Standing on one foot, a 205 g robot must not fall. The leg is 45 mm to the side of the robot's middle, and the centre of mass stays within 10 mm of that middle. Datum: the leg's centre on the foot, x outward, y fore and aft.

- Leg: two tabs, 12 mm long and 2.8 to 3.2 mm thick, at y = ±13.
- Gusset: one tab along x, 10 mm long, equally thick, centred at x = 12.
- Relative to the body the foot goes round a circle of 14 mm radius and stays level.
- The other foot does the same half a turn later; the two must not touch.
- The body's floor reaches 30 mm in front of and behind the shafts, and the rising foot comes level with it. The body's side is 12.6 mm inward of the leg's centre.
- Room: 50 mm outward, 80 mm fore and aft.
- Flat on a table. 8,000 a year, a right and a left foot in each robot.

The foot has to reach under the weight, so two prongs go 68.5 mm inward, 23 mm past the robot's middle. They lie at the ends, 68 mm one way and 65 mm the other. Their inner edges are at least 51 mm from the leg, so they come no closer than 37 mm to the shafts' plane and clear the body's floor by 7 mm.

Turned half a turn, the same shape is the other foot. Where the prongs cross in plan, one foot is at least 22 mm higher.

Laser-cut 3 mm MDF is enough: with all 2 N on one 14 mm prong, 2 x 60.5 / (14 x 3² / 6) = 5.8 MPa. A rail 18.5 mm wide joins the prongs and takes the leg's tabs; it reaches 8 mm inward and so clears the body's side by 4.6 mm, and a spur 13 mm wide carries the gusset's. Toes reach 35 mm outward at both ends. The slots are 3.2 mm wide with nibs 2.7 mm apart, to suit the board's scatter.

CAD program (CadQuery, mm):

```python
"""Foot. As the right foot: x runs outward from the leg."""

import cadquery as cq

BOARD = 3
BOARD_SCATTER = 0.2  # the board comes 2.8 to 3.2 thick: every slot passes the thickest, and its nibs still grip the thinnest
SLOT_WIDTH, SLOT_GRIP = BOARD + BOARD_SCATTER, BOARD - BOARD_SCATTER - 0.1
NIB_R = 0.6
BRIDGE, BRIDGE_STUB = 0.6, 0.2
LEG_TAB, LEG_TAB_Y = 12, 13  # two tabs in the foot
GUSSET_TAB, GUSSET_TAB_X = 10, 12  # the gusset stands on the foot, with one short tab in it
RAIL_IN, RAIL_OUT = 8, 10.5
PRONG_REACH, TOE_REACH, SPUR_REACH, SPUR_WIDTH = 68.5, 35, 22.5, 13
LONG_END, LONG_PRONG = 68, 14
SHORT_END, SHORT_PRONG = 65, 14
TOE_Y = 48
FOOT_FILLET, PRONG_R, PRONG_HEEL_R = 6, 10, 2
FOOT_BRIDGES = [(-51.5, -LONG_END, 0), (-36, SHORT_END, 0), (-RAIL_IN, -44, 90)]  # x, y, and the way of the edge


def rounded_polygon(corners):
    """A board through (x, y) or (x, y, corner radius)."""
    board = cq.Workplane("XY").polyline([c[:2] for c in corners]).close().extrude(BOARD)
    for x, y, radius in (c for c in corners if len(c) == 3):
        board = board.edges(cq.selectors.NearestToPointSelector((x, y, BOARD / 2))).fillet(radius)
    return board


def gripping(opening, gap, pairs, pitch):
    """An opening along x with pairs of nibs, gap apart, on its two long sides."""
    nibs = cq.Workplane("XY").rarray(pitch, gap + 2 * NIB_R, pairs, 2).circle(NIB_R).extrude(BOARD)
    return opening.cut(nibs)


def slot(length):
    """For a tab, across the board's thickness."""
    opening = cq.Workplane("XY").rect(length, SLOT_WIDTH).extrude(BOARD)
    return gripping(opening, SLOT_GRIP, 2, length / 2)


long_toe, short_toe, spur = (LONG_END - TOE_Y - 1) / 2, (SHORT_END - TOE_Y - 1) / 2, SPUR_WIDTH / 2
foot = rounded_polygon([
    (-PRONG_REACH, -LONG_END, PRONG_R), (TOE_REACH, -LONG_END, long_toe), (TOE_REACH, -TOE_Y, long_toe), (RAIL_OUT, -TOE_Y, FOOT_FILLET),
    (RAIL_OUT, -spur, FOOT_FILLET), (SPUR_REACH, -spur), (SPUR_REACH, spur), (RAIL_OUT, spur, FOOT_FILLET),
    (RAIL_OUT, TOE_Y, FOOT_FILLET), (TOE_REACH, TOE_Y, short_toe), (TOE_REACH, SHORT_END, short_toe), (-PRONG_REACH, SHORT_END, PRONG_R),
    (-PRONG_REACH, SHORT_END - SHORT_PRONG, PRONG_HEEL_R), (-RAIL_IN, SHORT_END - SHORT_PRONG),
    (-RAIL_IN, LONG_PRONG - LONG_END), (-PRONG_REACH, LONG_PRONG - LONG_END, PRONG_HEEL_R)])

leg_slot = slot(LEG_TAB).rotate((0, 0, 0), (0, 0, 1), 90)
for y in (-LEG_TAB_Y, LEG_TAB_Y):
    foot = foot.cut(leg_slot.translate((0, y, 0)))
foot = foot.cut(slot(GUSSET_TAB).translate((GUSSET_TAB_X, 0, 0)))

stub = cq.Workplane("XY").rect(BRIDGE, 2 * BRIDGE_STUB).extrude(BOARD)
for x, y, along in FOOT_BRIDGES:
    foot = foot.union(stub.rotate((0, 0, 0), (0, 0, 1), along).translate((x, y, 0)))

result = foot
```
